This is the body of a small push-rod drive that bends one robot finger. We build 4,000 a year. It rocks on its tail as it works; its neighbours stand about 17 mm away at the rear, centre to centre.

Datum: screw axis, z = 0 at the tail pin.

- A gear case closes the rear at z = 11.4, with two M1.6 screws at x = ±5.1, y = 5, reaching to z = 15.8.
- Screw: two thrust bearings, 8 mm across and 3.5 mm thick, one for push and one for pull, up to 340 N each way. A 0.2 mm shim lies behind the rear one. A bush with a 4 mm seat, 1.9 mm long, centres the screw between them.
- Gear motor: parallel at y = 10, 10 mm across, reaching to z = 43.7. Its face seats at z = 14.7 with an M6 × 0.5 spigot.
- Rod: its nut slides in an 8 mm bore. Its 7.7 mm head travels to z = 39.7. A bonded guide, 2.5 mm long, closes the front.

Two parallel bores must stay 10 mm apart and carry 340 N in a body narrower than the finger pitch. At 4,000 a year a die casting in A380 gives the shape, and only the bores and seats are machined.

- A 2 mm web between the two bearings takes push and pull. Shear round its edge is 340 / (π × 8 × 2) = 7 MPa.
- The rear body is 13.4 mm wide, which leaves about 3.5 mm to the next servo. It holds the gearbox's first 7.7 mm.
- From z = 22.4 only a tube round the screw goes on, 10.8 mm across at its root, with draft to the nose. A groove lets the motor lie close. There the wall is thinnest, about 0.7 mm near the nose.
- The nose ends at z = 42.4. The guide behind it starts at 39.9, just past the rod head's last position.
- Lead-ins of 0.3 mm help the bearings, bush and guide in.

CAD program (CadQuery, mm):

```python
"""Servo housing."""

import cadquery as cq

LEAD_IN = 0.3  # chamfer at the mouth of a bore that takes a bush, bearing, axle or pin
BUSH_D = 4
SERVO_R, CENTRES = 6.7, 10
CASE_Z = (3.8, 11.4)
CASE_SCREWS = [(-5.1, 5), (5.1, 5)]
CASE_SCREW_L = 12
THRUST_D = 8
THRUST_W = 3.5
WEB_T = 2
SHIM_T = 0.2
WEB_Z = CASE_Z[1] + SHIM_T + THRUST_W
THRUST_Z = WEB_Z + WEB_T
FINGER_NOSE = 42.4
TUBE_R = 5.4
MOTOR_SEAT_Z = 22.4
GEARBOX_Z = 14.7
MOTOR_D = 10
SPIGOT_D = 6


def servo_body(nose):
    body = (
        cq.Workplane("XY", origin=(0, CENTRES / 2, CASE_Z[1]))
        .slot2D(CENTRES + 2 * SERVO_R, 2 * SERVO_R, 90)
        .extrude(MOTOR_SEAT_Z - CASE_Z[1], taper=1)
    )
    tube = (
        cq.Workplane("XY", origin=(0, 0, MOTOR_SEAT_Z))
        .circle(TUBE_R)
        .extrude(nose - MOTOR_SEAT_Z, taper=0.8)
    )
    motor = (  # the tube gives way to the motor
        cq.Workplane("XY", origin=(0, CENTRES, MOTOR_SEAT_Z))
        .circle(MOTOR_D / 2 + 0.1)
        .extrude(nose - MOTOR_SEAT_Z, taper=-0.5)
    )
    return body.union(tube).cut(motor)


nose = FINGER_NOSE

rear = CASE_Z[1]
rear_r = THRUST_D / 2 + 0.05

# the stepped bore on the servo's axis, with its lead-ins
bore = (
    cq.Workplane("XZ")
    .polyline([
        (0, rear),
        (rear_r + LEAD_IN, rear),
        (rear_r, rear + LEAD_IN),
        (rear_r, WEB_Z),
        (BUSH_D / 2 + LEAD_IN, WEB_Z),
        (BUSH_D / 2, WEB_Z + LEAD_IN),
        (BUSH_D / 2, THRUST_Z),
        (THRUST_D / 2, THRUST_Z),
        (THRUST_D / 2, nose - LEAD_IN),
        (THRUST_D / 2 + LEAD_IN, nose),
        (0, nose),
    ])
    .close()
    .revolve(360, (0, 0), (0, 1))
)

screws = (
    cq.Workplane("XY", origin=(0, 0, rear))
    .pushPoints(CASE_SCREWS)
    .circle(0.8)  # M1.6
    .extrude(CASE_SCREW_L - rear + CASE_Z[0] + 1)
)

housing = (
    servo_body(nose)
    .cut(bore)
    .faces(">Z")
    .workplane(origin=(0, CENTRES, nose))
    .cboreHole(SPIGOT_D, MOTOR_D + 0.1, nose - GEARBOX_Z)
    .cut(screws)
)

result = housing
```
